A felt strip at the rear of a grinder's saddle wipes abrasive dust off an oiled flat way as the saddle travels 160 mm, and needs a backing that clamps it evenly and keeps it from folding, yet never touches the way. Taking the way's surface and the middle of its width as datum, the felt is 40 mm wide and 3 mm thick, stands 15 mm high and is pressed 0.3 mm onto the way; the saddle's end face behind it has two M4 threads 9 mm up and 12 mm to each side, and a cover passes over everything at 16 mm. The works builds 60 machines a year, with one such backing in each.

This is a flat plate that clamps felt, and at 60 a year it is laser cut from 2 mm galvanised sheet. The zinc is already on the sheet, so the plate needs no painting.

It is 40 mm wide like the felt, and its top edge is level with the felt's at 15 mm, 1 mm under the cover. Its lower edge stops 1.5 mm above the way: the steel can't scratch the way it protects, and grit that gathers in front of the felt isn't pressed into the iron.

With the 0.3 mm of press, only 1.8 mm of felt stands free below the plate. That is less than the felt's thickness of 3 mm, so the strip stays upright when the saddle reverses.

Two 4.5 mm holes, 24 mm apart, match the saddle's threads and leave play to set the lower edge parallel to the way.

The part in CadQuery (millimetres):

```python
"""Flat wiper plate."""

import cadquery as cq

SIDES = (-1, 1)
CLEARANCE = {3: 3.4, 4: 4.5, 5: 5.5, 6: 6.6, 8: 9, 10: 11, 12: 13.5}

COVER = 2
CROSS_WAY_SIDE = 20
WIPER_FELT = 3
WIPER_TOP = 15
WIPER_LIP = 1.5
WIPER_SCREWS = [(s * 12, 9) for s in SIDES]

strip = (
    cq.Workplane("XZ", origin=(0, WIPER_FELT, 0))
    .moveTo(-CROSS_WAY_SIDE, WIPER_LIP)
    .rect(2 * CROSS_WAY_SIDE, WIPER_TOP - WIPER_LIP, centered=False)
    .pushPoints(WIPER_SCREWS)
    .circle(CLEARANCE[4] / 2)
    .extrude(-COVER)
)

result = strip
```
